Two stays run up the sides of our lifting suit, and something has to keep them from wandering over the ribs. Please design the band that goes round the chest for this.

It sits 1,180 mm above the floor. The ribs there are about 325 mm wide and 230 mm deep, and each side slopes outward by 1 mm in 10 going up. The band is worn over a vest of 0.5 mm knit, which has 0.5 mm ripstop panels at the sides and a 2 mm thick zip down the middle of the front, behind the buckle. The stays cross about 44 mm ahead of the hip line on each side and are stitched on. Each carries up to 120 N, nearly all of it along its own length.

In front there is a side-release buckle for 25 mm webbing. Its ladder bar is 28 mm to the wearer's right of the middle, and its plain bar 34 mm to the left. Both bars are 4 mm thick and 7 mm deep. The wearer must be able to tighten the band himself, and it must not slip out of the buckle. 20 a year.

The buckle takes 25 mm webbing, so I use 1 mm polyester webbing of that width. At 3 kN it has ample reserve over anything that the stays can do.

Webbing comes straight off the roll, while the ribs are conical. I lay the band as an even hoop, sized for the ribs at its upper edge. It then unrolls in one straight line, and only its ends are cut.

At the plain bar the end is folded back by 54 mm. About 41 mm of that lies flat for a box stitch, more than one and a half widths. At the ladder bar the other end comes back over the loaded run as a 100 mm tail, for tightening. Its last 18 mm are turned back as a stop, which can't run out through the ladder.

CAD program (FreeCAD, mm):

```python
"""Chest band. A closed hoop on the ribs, which keeps both stays in their place."""

import math
import FreeCAD as App
import Part
from FreeCAD import Vector

FRONT = -90
VEST_BODY = [(1060, 150, -106, 102, 2.6), (1270, 172, -128, 118, 2.6)]
WEB, KNIT, TAPE = 1, 0.5, 0.5                # webbing; the vest's knit; thin tape and ripstop
MEDIUM = 25
PLY = WEB + 0.1                              # from one layer of webbing to the next
MEDIUM_LAP = 54
TAIL = 100
STOP_L = 18                                  # a tail's end is turned back and tacked, so that it can't run out of its lock
TRUNK_STEP = 15
ZIP_T = 2
CHEST_BAND_Z = 1180
BAR_D, BAR_DEEP = 4, 7                       # the acetal bars; those of ladder locks and buckles are deeper along the pull
BUCKLE_SPAN = 62
BAR_UP = BAR_D / 2 + WEB / 2 + 0.2           # a bar's centre above the strap that is looped round it
LADDER_UP = BAR_UP + PLY
UP = Vector(0, 0, 1)


def between(rows, z):
    """The section at height z, on the straight line between its neighbours."""
    a, b = next((pair for pair in zip(rows, rows[1:]) if z <= pair[1][0]), rows[-2:])
    return tuple(u + (v - u) * (z - a[0]) / (b[0] - a[0]) for u, v in zip(a, b))


def rim(row, bearing):
    """The point of a section that faces toward the bearing."""
    z, a, y0, y1, n = row
    q, b = n / (n - 1), (y1 - y0) / 2
    c, s = a * math.cos(math.radians(bearing)), b * math.sin(math.radians(bearing))
    reach = (abs(c) ** q + abs(s) ** q) ** (1 / q)
    return Vector(math.copysign(a * (abs(c) / reach) ** (q - 1), c), (y0 + y1) / 2 + math.copysign(b * (abs(s) / reach) ** (q - 1), s), z)


def skin(row, bearing, lift=0.0):
    """The upright plane that touches the body at that bearing: a point of it and its outward normal."""
    normal = Vector(math.cos(math.radians(bearing)), math.sin(math.radians(bearing)), 0)
    return rim(row, bearing) + normal * lift, normal


def crease(a, b):
    """The point where a strap passes from one upright plane to the next."""
    (p, m), (q, n) = a, b
    return (n.cross(UP) * m.dot(p) + UP.cross(m) * n.dot(q)) * (1 / m.cross(n).z) + UP * p.z


def along(origin, way, normal, spots):
    """Points of a strap beside an origin, each (distance along the way, height)."""
    return [origin + way * y + normal * h for y, h in spots]


def leaving(run, fold, back=0.0):
    """The point of a run so far before its end, with the way along it and the normal."""
    for b, a in zip(run[::-1], run[-2::-1]):
        length = (b - a).Length
        way = (b - a).normalize()
        if back < length:
            return b - way * back, way, fold.cross(way)
        back -= length


def doubled(run, fold, turn, length, stop=False):
    """A run whose end goes round a bar by the turn's (y, height), and lies back on it for that length."""
    back, gone = [], 0
    for c, b, a in zip(run[::-1], run[-2::-1], run[-3::-1]):
        gone += (c - b).Length
        if gone > length:
            break
        m, n = (fold.cross(way).normalize() for way in (c - b, b - a))
        back.append(b + (m + n) * (PLY / (1 + m.dot(n))))
    end, way, normal = leaving(run, fold, length)
    tip = [*looped(3), (-STOP_L, PLY)] if stop else [(0, 0)]
    return [*run[:-1], *along(*leaving(run, fold), turn), *back, *along(end + normal * PLY, way * -1, normal, tip)]


def looped(bar, deep=0):
    """The turn of a strap's end that is folded round a bar and stitched back."""
    r, behind_bar = bar / 2 + WEB / 2 + 0.2, deep - bar + 1.5 if deep else bar / 2 + 2.5
    return [(r, 0), (r, 2 * r), (-behind_bar, 2 * r), (-behind_bar - 8, PLY)]


def laddered():
    """The turn of a strap that is led round a ladder's bar; its tail comes back pinched on the loaded run."""
    r = BAR_UP + 0.15
    return [(r, 0), (r, LADDER_UP + r), (BAR_D - BAR_DEEP - r, LADDER_UP + r), (BAR_D - BAR_DEEP - r, PLY)]


def pattern(spots, thickness, ease):
    """Rounds each corner into a fold as soft as its neighbours allow. Gives flats and folds as rows of (point, normal)."""
    ways = [(b - a).normalize() for a, b in zip(spots, spots[1:])]
    normals = [UP.cross(way) for way in ways]
    runs = [[(spots[0], normals[0])]]
    for k in range(1, len(spots) - 1):
        before, after = normals[k - 1], normals[k]
        angle = math.atan2(before.cross(after).dot(UP), before.dot(after))
        room = min(((spots[k + way] - spots[k]).Length - 1.1 * thickness) / 2 for way in (-1, 1))
        setback = min(room, ease, 400 * math.tan(abs(angle) / 2))
        radius = setback / math.tan(abs(angle) / 2)
        inward = math.copysign(radius, angle)
        centre = spots[k] - ways[k - 1] * setback + before * inward
        bend = []
        for f in (0, 0.5, 1):
            normal = before * math.cos(f * angle) + UP.cross(before) * math.sin(f * angle)
            bend.append((centre - normal * inward, normal))
        runs[-1].append(bend[0])
        runs += [bend, [bend[-1]]]
    runs[-1].append((spots[-1], normals[-1]))
    return runs


def rail(runs, lift):
    """The edges of one side of the cloth, at that distance from its middle."""
    edges = []
    for run in runs:
        points = [p + n * lift for p, n in run]
        curve = Part.LineSegment(*points) if len(points) == 2 else Part.Arc(*points)
        edges.append(curve.toShape())
    return edges


def webbing(spots, width, ease=4.0, thickness=WEB):
    """A straight length of webbing or tape, as worn."""
    runs = pattern(spots, thickness, ease)
    start, end = (Part.LineSegment(p - n * (thickness / 2), p + n * (thickness / 2)).toShape() for p, n in (runs[0][0], runs[-1][-1]))
    outline = Part.Wire([*rail(runs, -thickness / 2), end, *rail(runs, thickness / 2)[::-1], start])
    return Part.Face(outline).extrude(UP * width)


BAND_IN = (CHEST_BAND_Z - MEDIUM / 2, *between(VEST_BODY, CHEST_BAND_Z + MEDIUM / 2)[1:])
ON_BAND = KNIT / 2 + TAPE + WEB / 2
CHEST_FRONT = skin(BAND_IN, FRONT, KNIT / 2 + ZIP_T + 2.2)
CHEST_BUCKLE = CHEST_FRONT[0] + Vector(-28, 0, 0)                  # x runs to the wearer's left

bearings = list(range(FRONT + TRUNK_STEP, FRONT + 360, TRUNK_STEP))
planes = [CHEST_FRONT, *(skin(BAND_IN, b, ON_BAND + (3 if b in (bearings[0], bearings[-1]) else 0)) for b in bearings), CHEST_FRONT]
creases = [crease(a, b) for a, b in zip(planes, planes[1:])]
run = [CHEST_BUCKLE + Vector(BUCKLE_SPAN, 0, 0), *creases, CHEST_BUCKLE]
sewn = doubled(run[::-1], UP, looped(BAR_D, BAR_DEEP), MEDIUM_LAP)[::-1]

result = webbing(doubled(sewn, UP * -1, laddered(), TAIL, stop=True), MEDIUM, 9)
Part.show(result)
```
